We need the slow shaft of a gear motor that winds breaker springs through a chain. It turns at 100 rpm with 48 N m, and 96 N m at peaks. The chain pulls sideways with 1,200 N, and twice that at peaks, 110 mm from the datum, which is the lower face of the lower bearing.

Along the axis from there:
- 0 to 8: ball bearing 6001, bore 12
- 8 to 31.4: loose spacer, bore 15.1
- 31.4 to 51.4: gear wheel, bore 22, with a 6 × 6 × 18 key
- 55.9 to 67.9: ball bearing 6005, bore 25
- about 75: lip of a 25 mm shaft seal
- 94.4 to 124.4: sprocket hub, bore 18, with a 6 × 6 × 25 key and a DIN 471 circlip above

Spacer, wheel and lower bearing go on from below, the rest from above. Grease inside, cabinet air outside. 3,000 a year.

Parts arrive from both ends, so the diameter falls away both ways from a 30 mm collar. The wheel stops against its lower side and the 6005 against its upper.

The weak section is the 18 mm end. Its keyway and undercut leave a 14.3 mm round, and 96 N m on that alone is 167 MPa of shear. At such a peak the chain pulls with 2,400 N, 15.5 mm further out, which adds 37.2 N m, or 130 MPa of bending. Together that is 317 MPa. Toughened 42CrMo4, which yields at 750 MPa, carries this without surface hardening.

The seal's track is 24.9 mm: within the seal's h11 tolerance, yet small enough for the 6005 to pass without scratching it. A long chamfer at its end leads the lip on.

The outer keyway runs out at the tip, so the key is pressed in from the end.

The shaft is turned from bar, the keyways are milled, and the seats and track are ground between centres. Undercuts 0.2 mm deep let the grinding wheel run out at each ground seat. Blackening protects the exposed end.

The model, in CadQuery:

```python
"""Output shaft, standing on the datum. Levels named _Z count from the gearbox's underside, 4.6 below the datum."""

from math import radians, tan
import cadquery as cq

UPPER_BEARING_BORE, UPPER_BEARING_W = 25, 12  # 6005
LOWER_BEARING_BORE, LOWER_BEARING_W = 12, 8  # 6001
CLIP_GROOVE_D, CLIP_GROOVE_W = 17, 1.3  # DIN 471 for 18 mm
KEY_W, KEY_SHAFT_DEPTH = 6, 3.5  # DIN 6885 A
WHEEL_KEY_L = 18
BEARING_GRIP, PRESS_GRIP = 0.01, 0.025  # interference at the ball bearings' inner rings (k5), and at the wheel's hub and the keys
LEAD_IN = 0.4
RELIEF_W, RELIEF_DEPTH = 1.3, 0.2  # undercut at a ground shoulder
FLOAT = 0.15  # half of the end play, which is left under the lower bearing
UPPER_BEARING_Z = 60.5
LOWER_BEARING_Z = 4.3
OUTPUT_FACE = 20
WHEEL_SEAT_D = 22
OUTPUT_WHEEL_Z = 36
SHAFT_D, SHOULDER_Z, TIP_Z = 18, 99, 134
TRACK_D = 24.9  # the seal's track, within h11 of 25; the upper bearing passes over it without touching
SEAL_LEAD, TIP_LEAD = (1.25, 2.3), (0.8, 0.8)  # width and length; the first is the lead-in of ISO 6194
KEYWAY_Z = SHOULDER_Z - 0.8
KEYWAY_L = TIP_Z - KEYWAY_Z + KEY_W
CLIP_Z = 129
CENTRE_D, CENTRE_DRILL_D, CENTRE_DEPTH = 4, 2, 4
SPACER_Z = LOWER_BEARING_Z + 2 * FLOAT + LOWER_BEARING_W
FOOT = SPACER_Z - LOWER_BEARING_W
STEPS = [  # each step's diameter and the level of its upper end
    (LOWER_BEARING_BORE, SPACER_Z + 2),
    (15, OUTPUT_WHEEL_Z + 0.3),
    (WHEEL_SEAT_D, OUTPUT_WHEEL_Z + OUTPUT_FACE),
    (30, UPPER_BEARING_Z),
    (UPPER_BEARING_BORE, UPPER_BEARING_Z + UPPER_BEARING_W),
    (TRACK_D, SHOULDER_Z),
    (SHAFT_D, TIP_Z),
]
SEATS = {0: BEARING_GRIP, 2: PRESS_GRIP, 4: BEARING_GRIP, 5: 0, 6: 0}
LEADS = {5: SEAL_LEAD, 6: TIP_LEAD}


def turned(profile):
    """A body of revolution about Z from (diameter, z) corners."""
    corners = [(d / 2, z) for d, z in profile]
    return cq.Workplane("XZ").polyline(corners).close().revolve(360, (0, 0, 0), (0, 1, 0))


def ring(bore, d, width, z):
    return cq.Workplane("XY", origin=(0, 0, z)).circle(d / 2).circle(bore / 2).extrude(width)


def shaft_steps():
    """(diameter, lower end, upper end) of each step, measured from the shaft's foot."""
    ends = [0, *(z - FOOT for _, z in STEPS)]
    return [(d + SEATS.get(k, 0), ends[k], ends[k + 1]) for k, (d, _) in enumerate(STEPS)]


def shaft_reliefs():
    """(diameter, lower end) of the undercut at each ground seat's shoulder."""
    steps, grooves = shaft_steps(), []
    for k in SEATS:
        (d, low, high), under = steps[k], STEPS[k][0] - 2 * RELIEF_DEPTH
        grooves.append((under, low if k and steps[k - 1][0] > d else high - RELIEF_W))
    return grooves


def shaft_profile():
    """The corners of the steps, their outer edges chamfered."""
    steps, corners = shaft_steps(), []
    for k, (d, low, high) in enumerate(steps):
        below, above = steps[k - 1][0] if k else 0, steps[k + 1][0] if k + 1 < len(steps) else 0
        width, length = LEADS.get(k, (LEAD_IN, LEAD_IN))
        foot = [(d - 2 * LEAD_IN, low), (d, low + LEAD_IN)] if below < d - 2 * LEAD_IN else [(d, low)]
        head = [(d, high - length), (d - 2 * width, high)] if above < d - 2 * width else [(d, high)]
        corners += foot + head
    return corners


def shaft_blank():
    """A turned shaft with its undercuts and a centre hole in each end."""
    outline = shaft_profile()
    length, cone = outline[-1][1], (CENTRE_D - CENTRE_DRILL_D) / 2 / tan(radians(30))
    centre = [(CENTRE_D, 0), (CENTRE_DRILL_D, cone), (CENTRE_DRILL_D, CENTRE_DEPTH), (0, CENTRE_DEPTH + 0.3 * CENTRE_DRILL_D)]
    body = turned([*centre[::-1], *outline, *[(d, length - z) for d, z in centre]])
    for d, z in shaft_reliefs():
        body = body.cut(ring(d, d + 1, RELIEF_W, z))
    return body


def keyseat(d, start, length):
    """What the cutter takes out of a shaft of diameter d on its +X side."""
    return (
        cq.Workplane("YZ", origin=(d / 2 - KEY_SHAFT_DEPTH, 0, start + length / 2))
        .slot2D(length, KEY_W - PRESS_GRIP, 90)
        .extrude(d / 2)
    )


WHEEL_KEY_Z = OUTPUT_WHEEL_Z + (OUTPUT_FACE - WHEEL_KEY_L) / 2

result = (
    shaft_blank()
    .cut(ring(CLIP_GROOVE_D, SHAFT_D + 1, CLIP_GROOVE_W, CLIP_Z - FOOT))
    .cut(keyseat(WHEEL_SEAT_D, WHEEL_KEY_Z - FOOT, WHEEL_KEY_L))
    # The outer keyway starts in the shoulder and runs out at the tip
    .cut(keyseat(SHAFT_D, KEYWAY_Z - FOOT, KEYWAY_L))
)
```
